This pan catches a charcoal grill's ash and is its air valve. It hangs in a round fire housing and turns there by 11°. The housing's bore is 133 mm in radius; above it a flat step is free out to 140 mm, its inner edge rounded to 2.4 mm. Taking the step's top face as datum, the housing has nine vents, 22 mm wide, from 6.2 to 24.2 mm below it, at 30° steps but missing at 0, 120 and 240°. The pan's own openings must line up with these at one end of the turn and cover them at the other. A 12 mm lever is fixed across the underside, at 36° when open, its top face 45 mm below datum. The pan must hold 0.8 litre of ash below the vents, and keep turning at 400 °C with ash about, also with 250 K between pan and housing. 20,000 a year.

A valve that jams in ash is worse than one that leaks, so play comes first. The pan's outer radius is 131.5 mm, 1.5 mm inside the bore. A 250 K difference changes it by 0.6 mm, which leaves 0.9 mm for ash. The cost is a leak round the vents when shut.

It is drawn from 0.8 mm stainless 304 with a flange out to 138.5 mm, which rests on the step. The bend under the flange has a 3.9 mm radius, so it starts just where the step's rounded edge does. If the pan slides sideways, the bend rides up on that edge and the weight brings it back.

Nine 22 × 18 mm vents match the housing's. At this radius 11° is 25 mm, enough to cover a 22 mm vent with 3 mm over. They are pierced after the draw to stay true.

Below them are 20 mm of depth, or 1.07 litres. Two 4.1 mm holes in the floor, 120 mm either side of the centre, take the lever's rivets.

The model, in CadQuery:

```python
"""Ash pan. Hangs by its flange in the fire housing and turns there, so that its vents cover the housing's.

Drawn as it stands when open, with z = 0 at its underside, 45 mm below the step's top face.
"""

from math import asin, cos, radians, sin
import cadquery as cq

LEGS = (0, 120, 240)
SHEET = 0.8  # shells
TIGHT_R = 1.6  # inside radius of the housing's bends
RIVET_D = 4
RIVET_PLAY = 0.1
SLOT_ANGLES = (30.5, 210.5)  # the slots in the grill's drum through which the lever's two ends pass
THROAT_R, SEAT_Z = 133, 135  # the housing steps in: the pan hangs on the step, and the grate stands on it, round the pan's flange
VENT_STEP, VENT_W, VENT_H, VENT_R = 30, 22, 18, 1.5
PAN_PLAY, PAN_FLANGE_R, PAN_Z = 1.5, 138.5, 90  # the play is for heat and ash
PAN_R, PAN_H = THROAT_R - PAN_PLAY, SEAT_Z + SHEET - PAN_Z
PAN_BEND = PAN_PLAY + TIGHT_R + SHEET  # the radius under its flange centres it on the step's edge
ASH_DEPTH = 20  # under the vents: 1.1 litres
LEVER_ANGLE = 35.2
LEVER_RIVETS = (120, -120)  # under the pan
LEVER_SWING = 5.5  # degrees each way to the slot's ends; the whole swing shuts the vents
AIR_RANGE = [SLOT_ANGLES[0] - LEVER_ANGLE + side * LEVER_SWING for side in (-1, 1)]  # shut, open
PAN_ANGLE = -AIR_RANGE[1]
MID = SHEET / 2
VENT_ANGLES = [a for a in range(0, 360, VENT_STEP) if a not in LEGS]  # as in the housing
VENT_SILL = PAN_Z + SHEET + ASH_DEPTH
PAN_WINDOWS = [(a, VENT_W, VENT_SILL - PAN_Z, VENT_SILL + VENT_H - PAN_Z, VENT_R) for a in VENT_ANGLES]


def pierced(radius, angle, width, low, high, corner):
    # A window in a formed wall is punched from the nearest of four sides, so its ends are slightly skew
    slide = 90 * round(angle / 90)
    half, off = asin(width / 2 / radius), radians(angle - slide)
    return (
        cq.Workplane("YZ", origin=(radius / 2, 0, 0))
        .center(radius * sin(off) * cos(half), (low + high) / 2)
        .rect(width * cos(off), high - low)
        .extrude(radius)
        .edges("|X")
        .fillet(corner)
        .rotate((0, 0, 0), (0, 0, 1), slide)
    )


outer_bend = PAN_BEND + SHEET

pan = (
    cq.Workplane("XZ")
    .moveTo(0, 0)
    .lineTo(PAN_R - outer_bend, 0)
    .tangentArcPoint((PAN_R, outer_bend), relative=False)
    .lineTo(PAN_R, PAN_H - outer_bend)
    .tangentArcPoint((PAN_R + PAN_BEND, PAN_H - SHEET), relative=False)
    .lineTo(PAN_FLANGE_R, PAN_H - SHEET)
    .lineTo(PAN_FLANGE_R, PAN_H)
    .lineTo(PAN_R + PAN_BEND, PAN_H)
    .tangentArcPoint((PAN_R - SHEET, PAN_H - outer_bend), relative=False)
    .lineTo(PAN_R - SHEET, outer_bend)
    .tangentArcPoint((PAN_R - outer_bend, SHEET), relative=False)
    .lineTo(0, SHEET)
    .close()
    .revolve(360, (0, 0, 0), (0, 1, 0))
)

for opening in PAN_WINDOWS:
    pan = pan.cut(pierced(PAN_R - MID, *opening))

rivet_holes = (
    cq.Workplane("XY")
    .pushPoints([(x, 0) for x in LEVER_RIVETS])
    .circle((RIVET_D + RIVET_PLAY) / 2)
    .extrude(SHEET)
    .rotate((0, 0, 0), (0, 0, 1), LEVER_ANGLE - PAN_ANGLE)
)

result = pan.cut(rivet_holes)
```
